Behind a motor's rear bearing, an optical reader looks at a code disc that is already on the shaft. This piece carries the reader, its line driver and a six-way socket.

In the board's plane, from the shaft axis:

- Shaft 8 mm across. The disc, 25.4 mm, hangs 5.4 mm above the board, so the board has to come in from the side.
- Four posts with M2 threads at (±8.5, ±13) mm.
- Reader on the +y side: two 1.98 mm pegs at (±4, 11) pass through into the casting below, which alone locates the reader. Four pins in a row at y = 17, 2 mm apart.
- Socket, surface mounted, from x = 12.5 to 18.5, 12 mm wide.
- Free room: a 43 mm circle.
- 5 V, 0.1 A, up to 100 C; 20,000 a year.

The disc is larger than any hole the board could spare, so the board has a slot instead: 10 mm wide, open at -y, with its round end on the axis. It slides in under the disc and leaves 1 mm round the shaft.

The rest is a 41 mm disc of FR4, 1.6 mm thick, etched and reflowed. The slot lies opposite the reader and leaves 2.4 mm of board beside the nearest screw holes.

Screw holes are 2.2 mm. The peg holes are 2.1 mm, wider than the pegs, so the casting sets the reader's position and the board only follows. The reader's pins have 0.8 mm holes.

CAD program (FreeCAD, mm):

```python
"""Encoder board. The slot lets it slide in under the disc."""

import math

import FreeCAD as App
import Part
from FreeCAD import Vector

POST_X = 8.5
POST_Y = 13
BOARD_D, BOARD_T, BOARD_SLOT = 41, 1.6, 10
BOARD_HOLE = 2.2
READER_PEG_X = 4
READER_PEG_Y = 11
READER_PEG_HOLE = 2.1
READER_PIN_Y, READER_PIN_PITCH, READER_PIN_HOLE = 17, 2, 0.8
BOARD_HOLES = [(sx * POST_X, sy * POST_Y) for sy in (1, -1) for sx in (1, -1)]
READER_PINS = [(READER_PIN_PITCH * (k - 1.5), READER_PIN_Y) for k in range(4)]
READER_PEGS = [(side * READER_PEG_X, READER_PEG_Y) for side in (1, -1)]

# Round outline, with the slot open at -y and its round end about the centre
r = BOARD_D / 2
w = BOARD_SLOT / 2
mouth_y = -math.sqrt(r**2 - w**2)
outline = Part.Wire([
    Part.Arc(Vector(w, mouth_y, 0), Vector(0, r, 0), Vector(-w, mouth_y, 0)).toShape(),
    Part.LineSegment(Vector(-w, mouth_y, 0), Vector(-w, 0, 0)).toShape(),
    Part.Arc(Vector(-w, 0, 0), Vector(0, w, 0), Vector(w, 0, 0)).toShape(),
    Part.LineSegment(Vector(w, 0, 0), Vector(w, mouth_y, 0)).toShape(),
])
board = Part.Face(outline).extrude(Vector(0, 0, BOARD_T))

holes = []
for points, diameter in (
    (BOARD_HOLES, BOARD_HOLE),
    (READER_PEGS, READER_PEG_HOLE),
    (READER_PINS, READER_PIN_HOLE),
):
    for x, y in points:
        holes.append(Part.makeCylinder(diameter / 2, BOARD_T + 2, Vector(x, y, -1)))
board = board.cut(holes)

result = board
Part.show(result)
```
